- Front face of a combustion piston. A magnet in the cylinder head must hold it with about 260 N while gas is filled in.
- Datum: the piston's front face; forward is plus, in mm.
- Piston: M16 x 1, 9 mm of thread in a hole 11 deep.
- Cylinder bore: 28.
- At home the head's face lies at +5: a steel core 11.8 across, a ring magnet from 12 to 23, and a steel rim from 25 to 28.
- A nozzle is pressed in from behind. Its flange, 11.9 across, bears at -1; its neck is 9.83 across up to +3.75. From there its tip widens from 5.7 to 6.3 across at +4.95.
- An O-ring 6 x 1.5 seals against the head round the nozzle's tip. This part forms its outer wall and must keep it in.
- Gas at 27 MPa pushes the nozzle forward with about 3 kN.
- 50 a year.

The magnet holds only if flux can cross from its face to the steel core and the rim, so the face must be soft magnetic steel. 11SMnPb30 carries flux well and turns easily.

The flange is 27.4 mm across. It spans core, magnet and rim, yet clears the cylinder bore by 0.3 mm all round. At 5 mm thick it meets the head exactly at home.

Behind it an M16 x 1 stub screws into the piston, with a relief at the shoulder so that the flange seats flat. Two 1.5 mm holes in the face take a pin spanner.

Inside, a 12 mm bore ends in a shoulder for the nozzle's flange, so gas pressure seats it harder. The weakest section is the relief round this bore, 54 mm²; 3 kN makes about 55 MPa along the axis there. The gas in the bore also stretches this 1.3 mm wall all round: 27 MPa x 12 / (2 x 1.3) makes about 125 MPa. Cold-drawn 11SMnPb30 yields above 300 MPa, so it holds.

The 9.8 mm neck bore narrows to 8.8 mm at the face. Between this undercut and the nozzle's flared tip the mouth is 1.25 mm wide, which holds the 1.5 mm O-ring when the piston leaves, and a depth of 1.25 mm lets it stand 0.25 mm proud to seal.

The part in build123d (millimetres):

```python
"""Piston flux guide. z points forward from the stub's rear end, which lies 8 mm behind the piston's front face.
The X_ stations count from 1 mm behind that face."""

from collections import namedtuple
from math import hypot, radians, tan
from build123d import *

EDGE = 0.3                     # lead-in and edge break
POINT = 140                                            # angle of the drills' points
DOWN = (0, 0, -1)
SIDES = (1, -1)
Drilled = namedtuple("Drilled", "name at along d depth flat fit sink tap pitch thread", defaults=(False, False, 0, 0, 0, 0))


def section(points, plane=Plane.XZ):
    """A half section from (diameter, height) points, to be revolved."""
    points = [(d / 2, z) for d, z in points]
    with BuildSketch(plane) as half:
        Polygon(*[p for k, p in enumerate(points) if hypot(p[0] - points[k - 1][0], p[1] - points[k - 1][1]) > 1e-6], align=None)
    return half.sketch


def contour(base, *steps, bore=False):
    """(diameter, height) points of a stepped outline that starts at station `base`. A step is (diameter, end station[, chamfer]);
    a pair of diameters is a taper. Proud corners are chamfered."""
    ends = [s[0] if isinstance(s[0], tuple) else (s[0], s[0]) for s in steps]
    way, points, z = (1 if bore else -1), [], 0
    for k, ((d0, d1), step) in enumerate(zip(ends, steps)):
        top, size = step[1] - base, step[2] if len(step) > 2 else EDGE
        first = min(size, max(0, way * (ends[k - 1][1] - d0) / 2)) if k else size
        last = min(size, max(0, way * (ends[k + 1][0] - d1) / 2)) if k + 1 < len(steps) else size
        points += [(d0 + 2 * way * first, z), (d0, z + first), (d1, top - last), (d1 + 2 * way * last, top)]
        z = top
    return [p for k, p in enumerate(points) if not k or hypot(p[0] - points[k - 1][0], p[1] - points[k - 1][1]) > 1e-6]


def turned(outside, bore=None):
    """The half section between an outline and a bore."""
    return section(outside + (bore[::-1] if bore else [(0, outside[-1][1]), (0, outside[0][1])]))


def drill(holes):
    """Cuts holes into the part that is being built."""
    tools = []
    for h in holes:
        mouth = h.tap or h.d
        wall = [(h.sink, 0), (mouth, (h.sink - mouth) / 2)] if h.sink else [(mouth, 0)]
        wall += [(h.tap, h.thread), (h.d, h.thread)] * bool(h.tap)
        tip = h.depth + (0 if h.flat else h.d / 2 / tan(radians(POINT / 2)))
        half = section([(0, 0), *wall, (h.d, h.depth), (0, tip)])
        tools.append(Plane(h.at, z_dir=h.along) * Solid.revolve(half.face(), 360, Axis.Z))
    for k in sorted({h.name for h in holes}):
        add([t for t, h in zip(tools, holes) if h.name == k], mode=Mode.SUBTRACT)


BORE = 28
X_LATCH = 6
X_PISTON = 1
NOZZLE_THREAD = (16, 1)
X_GUIDE = X_PISTON - 8
X_NOZZLE_SEAT = 0
DOVETAIL_FLOOR = (5.7, 9.8)
DOVETAIL_FACE = (6.3, 8.8)
X_DOVETAIL = X_LATCH - 1.25
NOZZLE_FLANGE = 12
GUIDE_OUT = contour(X_GUIDE, (NOZZLE_THREAD[0], X_PISTON - 1.6, 0.6), (NOZZLE_THREAD[0] - 1.4, X_PISTON), (BORE - 0.6, X_LATCH))
GUIDE_IN = contour(X_GUIDE, (NOZZLE_FLANGE, X_NOZZLE_SEAT), (DOVETAIL_FLOOR[1], X_DOVETAIL), ((DOVETAIL_FLOOR[1], DOVETAIL_FACE[1]), X_LATCH, 0), bore=True)
GUIDE_HOLES = [Drilled("pin spanner holes", (s * 12, 0, X_LATCH - X_GUIDE), DOWN, 1.5, 2.5) for s in SIDES]
holes = True

with BuildPart() as guide:
    revolve(turned(GUIDE_OUT, GUIDE_IN), Axis.Z)
    drill(GUIDE_HOLES * holes)

result = guide.part
```
